Needed: 50 a year of the part that ties a toy turret's turning deck to its pan servo, its bearing and its two upright cheeks. The origin is the pan axis at the underside of the 3 mm deck, with z downward.

- Servo: sits in the deck from above, with a case 22.8 by 12.2 mm centred at x = -5.3. Its ears rest on the deck, with screw holes at x = -19.2 and 8.6. The screws are 2 x 10 mm tapping, and the ears are 2.5 mm thick.
- Bearing: 37 mm outside, 7 mm wide, upper face at z = 5. Only the outer ring may be touched, and it starts at 29.3 mm diameter.
- Cheeks: 3 mm plywood, inner faces at y = -22.5 and y = 33.5. Each has a 2.2 mm hole at x = 0, z = 2.5 for a 2 x 8 mm tapping screw.
- Load: 50 N down along the axis and 0.3 N m of tipping, from deck to bearing.

Servo, bearing and cheeks all meet just under the deck, so one PETG print locates them together and saves stacking up separate brackets.

A 5 mm plate lies against the deck. Its window of 23.3 by 12.7 mm clears the servo, and two 1.7 mm pilots take the ear screws, which reach 4.5 mm into it.

Below the plate a skirt 43 mm across and 6.4 mm long holds the bearing. Its 37.2 mm bore leaves 0.1 mm all round for glue and 2.9 mm of wall. The plate is sunk 0.6 mm inside a 33 mm circle, so its shoulder bears on the outer ring alone.

A bar 10 mm wide runs the full 56 mm between the cheeks. It spaces them, and a 6 mm deep pilot in each end takes the cheek's screw.

It is printed solid with the skirt upward, so the broad flat face lies on the bed.

The model, in FreeCAD:

```python
"""Deck bracket. The pan servo's bracket, with a skirt for the pan bearing and a bar to which the cheeks' tenons are screwed."""

import FreeCAD as App
import Part
from FreeCAD import Vector

PLY = 3
LEAD_IN, GLUE_GAP = 0.4, 0.2
SMALL_TAPPER = (2, 8, 3.8, 1.66)
SMALL_PILOT = 1.7
SERVO_L, SERVO_W, SERVO_AXIS = 22.8, 12.2, 6.1
SERVO_EAR_T = 2.5
SERVO_PITCH = 27.8
SERVO_UP = 6.8
SERVO_COLLAR_H = 4
SERVO_PLAY = 0.5
SPLINE_H = 3
SERVO_MID = SERVO_AXIS - SERVO_L / 2
EAR_HOLES = [(SERVO_MID + side * SERVO_PITCH / 2, 0) for side in (-1, 1)]
SPLINE_TOP = SERVO_UP + SERVO_COLLAR_H + SPLINE_H
HORN_WEB = 4.2
HORN_TOP = SPLINE_TOP + HORN_WEB
SERVO_BRACKET, SERVO_BRACKET_T = (36, 17), 5
BEARING_D = 37
SKIRT_D, SKIRT_L, SKIRT_SHOULDER, SKIRT_RELIEF = 43, 6.4, 33, 0.6
TENON_BAR = 10
CHEEK_GAP, CRADLE_GAP = 56, 36
TILT_SERVO_X = CRADLE_GAP / 2 - SERVO_EAR_T
RIGHT_CHEEK_X = TILT_SERVO_X + HORN_TOP
LEFT_CHEEK_X = RIGHT_CHEEK_X - CHEEK_GAP - PLY


def rims(part, z, d):
    """The round edges of that diameter at that height."""
    return [e for e in part.Edges if isinstance(e.Curve, Part.Circle)
            and abs(e.Curve.Center.z - z) < 1e-3 and abs(2 * e.Curve.Radius - d) < 1e-3]


def centred_box(length, width, height, x):
    """Box on the XY plane, centred on (x, 0)."""
    return Part.makeBox(length, width, height, Vector(x - length / 2, -width / 2, 0))


def servo_seat(height):
    """Window for a micro servo whose axis is the origin, with pilot holes for its ear screws."""
    window = centred_box(SERVO_L + SERVO_PLAY, SERVO_W + SERVO_PLAY, height, SERVO_MID)
    return [window] + [Part.makeCylinder(SMALL_PILOT / 2, height, Vector(x, y, 0)) for x, y in EAR_HOLES]


ends, seat = [(LEFT_CHEEK_X + PLY, 1), (RIGHT_CHEEK_X, -1)], BEARING_D + GLUE_GAP

bar = Part.makeBox(TENON_BAR, CHEEK_GAP, SERVO_BRACKET_T, Vector(-TENON_BAR / 2, RIGHT_CHEEK_X - CHEEK_GAP, 0))
plate = centred_box(*SERVO_BRACKET, SERVO_BRACKET_T, SERVO_MID)
plate = plate.makeFillet(3, [e for e in plate.Edges if e.BoundBox.ZLength > 1])
skirt = Part.makeCylinder(SKIRT_D / 2, SERVO_BRACKET_T + SKIRT_L)
bracket = skirt.multiFuse([bar, plate]).removeSplitter()

bracket = bracket.cut(Part.makeCylinder(seat / 2, SKIRT_L, Vector(0, 0, SERVO_BRACKET_T)))
bracket = bracket.makeChamfer(LEAD_IN, rims(bracket, SERVO_BRACKET_T + SKIRT_L, seat))
for tool in servo_seat(SERVO_BRACKET_T):
    bracket = bracket.cut(tool)

# the shoulder touches the outer ring only
bracket = bracket.cut(Part.makeCylinder(SKIRT_SHOULDER / 2, SKIRT_RELIEF, Vector(0, 0, SERVO_BRACKET_T - SKIRT_RELIEF)))
for y, inward in ends:
    bracket = bracket.cut(Part.makeCylinder(SMALL_PILOT / 2, SMALL_TAPPER[1] - PLY + 1,
                                            Vector(0, y, SERVO_BRACKET_T / 2), Vector(0, inward, 0)))

result = bracket.removeSplitter()
Part.show(result)
```
